This base of a gate ram hangs on the post and carries everything else. Datum: the upright 10 mm post pin on the ram's axis; x forward, z up, mm.

- Post bracket: 8 mm level plate, 15 mm radius.
- Gear case: bears at x = 159.5. Four 6.6 mm spigots, 14.5 from the axis at 45°, end at x = 163.5; a 16 mm screw passes between them. A 37.6 mm steel plate, screwed to their ends from the front, bears on the wall there when the ram pushes.
- Outer tube, 66 x 46: enters from the front to x = 165.5, against a 3 mm foam gasket squeezed to 2 mm; side screws at x = 191, z = 24.5.
- Switch leads: pass at z = 34.
- Hood: 115 square rim centred at x = 107.5, z = 48.3, on a foam seal squeezed to 1.3 mm; M5 screws 64.5 fore and aft.
- Circuit board: screws 68 apart, y = -37, z = 22.
- Cable: M20 gland from below at x = 72, y = 35.5.
- An M5 screw on the axis is tightened from behind; a rubber plug for a 9 mm hole then closes the way in.

Load 2,200 N, push and pull. Outdoors, -15 to +50 °C. 20,000 a year.

The force enters at the pin and leaves at the front wall, with an open box between. I mould it in PA6-GF30, which needs no paint, with slides for the tube's socket and the lugs. The lugs are about 4 mm thick at the pin: 2,200 / (10 x 8.2) = 27 MPa. They flare to about 85 mm at the rear wall, close to the side walls, and have gussets above and below.

Webs 47 mm high across three corners carry force from the end walls into the sides. The gland's well, open underneath, braces the fourth. The side walls thicken from 3.4 mm to 4.4 mm at the rim.

Narrow ribs in the socket grip the tube, so only their crests need an exact size. The pivot is drilled to 10.2 mm. A 9 mm hole in the rear wall lets the M5 head and its driver through. Four 3 mm drains empty the floor, three of them behind the webs.

The model, in CadQuery:

```python
"""Lower housing.

The post pin stands at x = y = 0, but z = 0 is the underside, 36 mm below the ram's axis.
"""

from math import acos, atan2, cos, degrees, hypot, radians, sin, sqrt, tan
import cadquery as cq

AXIS = 36
PIVOT_D = 10.2  # takes the 10 mm pins of the gate brackets
DRAFT = tan(radians(0.6))
HOUSE_X, HALF, BOTTOM_HALF, BOW, CORNER = 107.5, 57.5, 55.5, 3, 8
SEAM, BOTTOM_R = 83, 7.5
WALL, RIM_WALL = 3.4, 4.5
LIP_INSET = 3.2
LIP_H = 4.5
SEAM_GAP = 1.3
HOOD_Z = SEAM + SEAM_GAP
FOOT_X = 64.5
FOOT_D = 12
LUG_R, LUG_GAP, LUG_T, LUG_ROOT_X, LUG_ROOT_Y = 15, 11, 4.5, 56, 44
LUG_BOTTOM = AXIS - LUG_GAP / 2 - LUG_T
GUSSET_Y, RIB_Z = 20, 7
LUG_BLEND = 6  # where the lugs' flanks meet the rear wall
WEB_T, WEB_H, WEB_BLEND, WEB_CORNERS = 2.8, 50, 0.6, [(1, 1), (1, -1), (-1, -1)]  # the gland's well braces the fourth corner
PAD_X, FLOOR_X, MOUTH_X, SOCKET_R, SOCKET_WALL, SOCKET_BLEND = 159.5, 163.5, 207, 27.3, 4.2, 1.2
CROSS_X = 191
CROSS_Z = 24.5
SEAT_W, SEAT_GAP, SOCKET_RIB, CRUSH = 0.8, 38, 2, 0.04  # the tube stands on two ledges, and parallel ribs grip it
WIRE_Z, WIRE_SLOT, DRAIN_AT, CORNER_DRAIN, DRAIN_D = 34, (7, 3.4), (138, 26), 43, 3
GLAND_AT, GLAND_D, GLAND_L = (72, 35.5), 20, 7  # M20 x 1.5 gland, nut downward
WELL_D, WELL_H, WELL_SKIRT = 31, 25.5, 47  # the gland's well, open below and to the far side
PLUG_D, PLUG_WALL, PLUG_X = 9, 3.9, 55  # way in for the end screw and its driver, between the lugs
TOP, CREASE, SHOULDER, WAIST, BILGE, THROAT, KEEL = (8.5, 40), (14, 20), (22, 10), (23, -1), (20, -14.5), (6.5, -21.5), (6, -26)
PORTS = [(-8.5, 23.5), (8.5, 23.5)]
GASKET_T = 3
GASKET_SQUEEZE = 1
TUBE_X = FLOOR_X + GASKET_T - GASKET_SQUEEZE
FLANK = atan2(CREASE[0] - TOP[0], TOP[1] - CREASE[1])
NOSE_BORE = 17.6
NOSE_R = 14.5
SPIGOT_D = 6.6
BOARD_Y = -37
BOARD_Z = 58
POSTS = 68


def level(z):
    return cq.Plane((0, 0, z), (1, 0, 0), (0, 0, 1))


def deck(z):
    return cq.Plane((HOUSE_X, 0, z), (1, 0, 0), (0, 0, 1))


def station(x):
    """A plane whose z runs along the ram and whose y points up."""
    return cq.Plane((x, 0, AXIS), (0, 1, 0), (1, 0, 0))


def cross_screw(side):
    """Seat of a socket screw, square to the tube's flank."""
    across = CREASE[0] - (CROSS_Z - CREASE[1]) * tan(FLANK) + SOCKET_WALL / cos(FLANK)
    return cq.Plane((CROSS_X, side * across, AXIS + CROSS_Z), (1, 0, 0), (0, side * cos(FLANK), sin(FLANK)))


def nose_holes():
    return [(NOSE_R * cos(radians(a)), NOSE_R * sin(radians(a))) for a in (45, 135, 225, 315)]


PAD = cq.Plane((PAD_X, 0, AXIS), (0, 1, 0), (cos(DRAFT), 0, -sin(DRAFT)))  # the gear case's seat leans with the mould's draft
FEET = [(HOUSE_X + side * FOOT_X, 0) for side in (1, -1)]
POST_PLACES = [(HOUSE_X + side * POSTS / 2, BOARD_Y) for side in (1, -1)]
DRAINS = [DRAIN_AT, *[(HOUSE_X + x * CORNER_DRAIN, y * CORNER_DRAIN) for x, y in WEB_CORNERS]]


def cone(d0, z0, d1, z1, at=(0, 0, 0), along=(0, 0, 1)):
    """A round body from its (diameter, z) ends."""
    axis = cq.Vector(*along)
    return cq.Workplane(obj=cq.Solid.makeCone(d0 / 2, d1 / 2, z1 - z0, cq.Vector(*at) + axis * z0, axis))


def between(*sections):
    """A loft through (plane, outline) pairs."""
    return cq.Workplane(obj=cq.Solid.makeLoft([outline.moved(cq.Location(plane)) for plane, outline in sections]))


def prism(plane, outline, length):
    return cq.Workplane(obj=cq.Solid.extrudeLinear(outline.moved(cq.Location(plane)), [], plane.zDir * length))


def rounded(outline, r, pick=lambda v: True):
    face = cq.Face.makeFromWires(outline)
    return face.fillet2D(r, [v for v in face.Vertices() if pick(v)]).outerWire()


def oblong(w, h, u=0, v=0, r=0):
    outline = cq.Workplane().center(u, v).rect(w, h).val()
    return rounded(outline, r) if r else outline


def plan(half, inset=0):
    middle = half - inset
    end = middle - BOW
    outline = (
        cq.Workplane()
        .moveTo(end, -end)
        .threePointArc((middle, 0), (end, end))
        .threePointArc((0, middle), (-end, end))
        .threePointArc((-middle, 0), (-end, -end))
        .threePointArc((0, -middle), (end, -end))
        .close()
        .val()
    )
    return rounded(outline, CORNER - inset)


def ring(z, inset=0):
    return deck(z), plan(BOTTOM_HALF + (HALF - BOTTOM_HALF) * z / SEAM, inset)


def tube_outline(grow):
    outline = (
        cq.Workplane()
        .moveTo(-KEEL[0], KEEL[1])
        .lineTo(*KEEL)
        .lineTo(*THROAT)
        .lineTo(*BILGE)
        .threePointArc(WAIST, SHOULDER)
        .lineTo(*CREASE)
        .lineTo(*TOP)
        .lineTo(-TOP[0], TOP[1])
        .lineTo(-CREASE[0], CREASE[1])
        .lineTo(-SHOULDER[0], SHOULDER[1])
        .threePointArc((-WAIST[0], WAIST[1]), (-BILGE[0], BILGE[1]))
        .lineTo(-THROAT[0], THROAT[1])
        .close()
        .val()
    )
    return rounded(outline.offset2D(grow, "intersection")[0], max(1.5 + grow, 0.5))


def socket_outline(grow):
    wall, r = SOCKET_WALL + grow, SOCKET_R + grow
    flank = lambda z: CREASE[0] - (z - CREASE[1]) * tan(FLANK) + wall / cos(FLANK)
    top, bottom, keel = TOP[1] + wall, KEEL[1] - wall, KEEL[0] + wall
    # Where the round part meets the flanks and the keel
    aim = FLANK + acos(flank(0) * cos(FLANK) / r)
    x, y = r * cos(aim), r * sin(aim)
    throat = -sqrt(r**2 - keel**2)
    outline = (
        cq.Workplane()
        .moveTo(-keel, bottom)
        .lineTo(keel, bottom)
        .lineTo(keel, throat)
        .threePointArc((r, 0), (x, y))
        .lineTo(flank(top), top)
        .lineTo(-flank(top), top)
        .lineTo(-x, y)
        .threePointArc((-r, 0), (-keel, throat))
        .close()
        .val()
    )
    return rounded(outline, 1.5, lambda v: not bottom + 1 < v.Y < top - 1)


def lug_plan():
    aim = atan2(LUG_ROOT_Y, LUG_ROOT_X) + acos(LUG_R / hypot(LUG_ROOT_X, LUG_ROOT_Y))
    x, y = LUG_R * cos(aim), LUG_R * sin(aim)
    outline = (
        cq.Workplane()
        .moveTo(x, y)
        .threePointArc((-LUG_R, 0), (x, -y))
        .lineTo(LUG_ROOT_X, -LUG_ROOT_Y)
        .lineTo(LUG_ROOT_X, LUG_ROOT_Y)
        .close()
        .val()
    )
    return outline, degrees(aim) - 90


def gland_well(wall=0):
    """The well, or with a wall the hump that it makes inside the housing."""
    def outline(grow):
        r = WELL_D / 2 + grow
        return (
            cq.Workplane()
            .center(*GLAND_AT)
            .moveTo(-r, -r)
            .lineTo(0, -r)
            .threePointArc((r * sqrt(0.5), -r * sqrt(0.5)), (r, 0))
            .lineTo(r, HALF / 2)
            .lineTo(-r, HALF / 2)
            .close()
            .val()
        )
    return between((level(-1), outline(wall + 2 * WELL_H * DRAFT)), (level(WELL_H + wall), outline(wall)))


def socket_ribs():
    floor, length = station(FLOOR_X), MOUTH_X - FLOOR_X
    upright = (
        cq.Workplane(floor)
        .pushPoints([(-17, 0), (-3, 0), (3, 0), (17, 0)])
        .rect(SOCKET_RIB, 4 * SOCKET_R)
        .extrude(length)
    )
    return (
        cq.Workplane(floor)
        .pushPoints([(0, WAIST[1]), (0, PORTS[0][1])])
        .rect(2 * SOCKET_R, SOCKET_RIB)
        .extrude(length)
        .union(upright)
        .intersect(prism(floor, tube_outline(1), length))
        .cut(prism(floor, tube_outline(-CRUSH), length))
        .cut(between((station(MOUTH_X - 4), tube_outline(-0.1)), (station(MOUTH_X), tube_outline(0.7))))
    )


def at_web(edge):
    """Whether an edge of the room is where a web meets the floor or a wall."""
    c = edge.Center()
    near = abs(abs(c.x - HOUSE_X) + abs(c.y) - (POSTS / 2 - BOARD_Y)) < WEB_T
    crest = c.z > WEB_H - 0.1 and edge.Length() > WEB_T
    return near and not crest


room = between(ring(WALL, WALL), ring(SEAM + LIP_H + 1, RIM_WALL)).edges("<Z").fillet(BOTTOM_R - WALL)
# Webs across three corners lead the thrust from the end walls into the side walls
web = between((level(0), oblong(WEB_T, 2 * HALF)), (level(WEB_H), oblong(WEB_T - 2 * WEB_H * DRAFT, 2 * HALF)))
for x, y in WEB_CORNERS:
    room = room.cut(web.rotate((0, 0, 0), (0, 0, 1), 45 * x * y).translate((HOUSE_X + x * POSTS / 2, -y * BOARD_Y, 0)))
room = room.edges().filter(at_web).fillet(WEB_BLEND)
room = room.cut(gland_well(WALL))

lug, lug_angle = lug_plan()
root, tip = LUG_ROOT_X * DRAFT, LUG_R * DRAFT
gap, top = LUG_GAP / 2 + 0.3, LUG_GAP / 2 + LUG_T - 0.2
lugs = between((level(LUG_BOTTOM), lug), (level(AXIS + LUG_GAP), lug)).cut(
    cq.Workplane("XZ", origin=(0, 0, AXIS))
    .polyline([(-LUG_R, -gap - tip), (LUG_ROOT_X, root - gap), (LUG_ROOT_X, gap - root), (-LUG_R, gap + tip)])
    .close()
    .polyline([(-LUG_R, top - tip), (LUG_ROOT_X, top + root), (LUG_ROOT_X, 2 * top), (-LUG_R, 2 * top)])
    .close()
    .extrude(HALF, both=True)
)

housing = between(ring(0), ring(SEAM)).edges("<Z").fillet(BOTTOM_R)
housing = housing.union(between((deck(SEAM), plan(HALF, LIP_INSET)), (deck(SEAM + LIP_H), plan(HALF, LIP_INSET + 0.25))))

# Rear clevis, with two gussets above and two below
housing = housing.union(lugs)
housing = (
    housing.edges()
    .filter(lambda e: e.Center().x < LUG_ROOT_X and LUG_ROOT_Y - LUG_BLEND < abs(e.Center().y) < LUG_ROOT_Y)
    .fillet(LUG_BLEND)
)
for side in (1, -1):
    housing = housing.union(
        between((station(9), oblong(3, 2, side * GUSSET_Y, 8)), (station(LUG_ROOT_X - 2), oblong(4, 34, side * GUSSET_Y, 23.5)))
    )
    housing = housing.union(
        between((level(6), oblong(12, 3.2, 62)), (level(LUG_BOTTOM + 1), oblong(47, 4, 45.5)))
        .translate((0, side * (LUG_R - 2.5), 0))
        .rotate((0, 0, 0), (0, 0, 1), side * lug_angle)
    )

# Tube socket and its two ribs a side
housing = housing.union(
    between(
        (station(PAD_X), socket_outline((CROSS_X - PAD_X) * DRAFT)),
        (station(MOUTH_X), socket_outline((CROSS_X - MOUTH_X) * DRAFT)),
    )
)
housing = housing.edges(
    cq.selectors.BoxSelector(
        (PAD_X, -SOCKET_R - 5, 1), (HOUSE_X + HALF + 1, SOCKET_R + 5, SEAM - 1), boundingbox=True
    )
).fillet(SOCKET_BLEND)
for z in (RIB_Z, -RIB_Z):
    housing = housing.union(between((station(PAD_X - 1), oblong(102, 4.2, 0, z)), (station(MOUTH_X - 1), oblong(52, 3.2, 0, z))))

# Bosses for the hood's screws
wide = FOOT_D / 2 + 0.3
narrow = wide - 9 / tan(radians(88))
for (x, y), side in zip(FEET, (1, -1)):
    boss = (
        cq.Workplane("XY", origin=(x, y, SEAM))
        .polyline([(-9 * side, -wide), (0, -narrow), (0, narrow), (-9 * side, wide)])
        .close()
        .extrude(-9)
        .union(cq.Workplane("XY", origin=(x, y, SEAM - 9)).circle(FOOT_D / 2).extrude(9 + SEAM_GAP))
    )
    housing = housing.union(boss)
housing = housing.cut(
    cq.Workplane()
    .box(FOOT_D + 2, FOOT_D + 1, 1)
    .translate((0, 0, -0.5))
    .rotate((0, 0, 0), (0, 1, 0), 1)
    .translate((FEET[1][0], 0, SEAM - 8.9))
)
housing = housing.cut(room)

# Pad for the gear case, posts for the board, well and boss for the gland
housing = housing.union(
    cq.Workplane(PAD)
    .polyline([
        (19.5, WALL - AXIS - 1), (18.5, 16), (8.5, 22), (8, 38),
        (-8, 38), (-8.5, 22), (-18.5, 16), (-19.5, WALL - AXIS - 1),
    ])
    .close()
    .extrude(1.2)
)
for x, y in POST_PLACES:
    housing = (
        housing.union(cone(13, 1, 9, BOARD_Z, (x, y, 0)))
        .cut(cone(7.5, 0, 4.5, BOARD_Z - 13, (x, y, 0)))
        .cut(cone(2.2, BOARD_Z - 10, 2.4, BOARD_Z, (x, y, 0)))
    )
housing = housing.cut(gland_well())
housing = housing.cut(
    between(
        (level(-1), oblong(WELL_D, 20, LUG_ROOT_X, WELL_SKIRT + 9.5)),
        (level(WELL_H), oblong(WELL_D, 20, LUG_ROOT_X, WELL_SKIRT + 10)),
    )
)
housing = housing.union(cone(GLAND_D + 6.2, 1, GLAND_D + 6, GLAND_L, (*GLAND_AT, WELL_H)))
housing = housing.cut(cone(GLAND_D - 2.3, 0, GLAND_D - 2, GLAND_L, (*GLAND_AT, WELL_H)))
housing = housing.cut(cq.Workplane().pushPoints(DRAINS).circle(DRAIN_D / 2).extrude(WALL + 1))

# The socket's room with its ribs and the gasket's recess, and the holes in its floor
housing = housing.cut(
    between((station(TUBE_X), tube_outline(0.1)), (station(MOUTH_X), tube_outline(0.1 + (MOUTH_X - TUBE_X) * DRAFT)))
)
housing = housing.cut(between((station(FLOOR_X), tube_outline(-SEAT_W)), (station(TUBE_X), tube_outline(0.05 - SEAT_W))))
housing = housing.cut(
    prism(station(FLOOR_X), tube_outline(0.1), TUBE_X - FLOOR_X).intersect(
        prism(station(FLOOR_X), oblong(2 * SOCKET_R, SEAT_GAP, 0, KEEL[1] + 2 + SEAT_GAP / 2), TUBE_X - FLOOR_X)
    )
)
housing = housing.union(socket_ribs())
for d, places in ((NOSE_BORE, [(0, 0)]), (SPIGOT_D + 0.1, nose_holes())):
    for u, v in places:
        housing = housing.cut(cone(d, PAD_X - FLOOR_X - 0.5, d + 0.12, 0, (FLOOR_X, u, AXIS + v), (1, 0, 0)))
housing = housing.cut(
    between(*[
        (station(x), oblong(*[v + grow for v in WIRE_SLOT], 0, WIRE_Z, r=1.5))
        for x, grow in ((PAD_X - 0.5, 0), (FLOOR_X, 0.12))
    ])
)

# Holes for M5 heat-set inserts, and a slot that cores each boss out
housing = housing.cut(cq.Workplane(level(HOOD_Z - 7)).pushPoints(FEET).circle(3).extrude(7))
slot = between((level(SEAM - 6), oblong(1.8, 6, r=0.6)), (level(HOOD_Z), oblong(2, 6.2, r=0.7)))
for side in (1, -1):
    housing = housing.cut(slot.translate((HOUSE_X + side * (HALF + 1), 0, 0)))

housing = housing.cut(cq.Workplane().circle(PIVOT_D / 2).extrude(SEAM))
housing = housing.cut(cq.Workplane("XY", origin=(*GLAND_AT, WELL_H)).circle(GLAND_D / 2).extrude(GLAND_L))
housing = housing.cut(
    cq.Workplane(station(PLUG_X - PLUG_WALL / 2)).circle(PLUG_D / 2).extrude(PLUG_WALL / 2 + 1, both=True)
)
for side in (1, -1):
    housing = housing.cut(cq.Workplane(cross_screw(side)).circle(1.9).extrude(SOCKET_WALL + 0.5, both=True))

result = housing
```
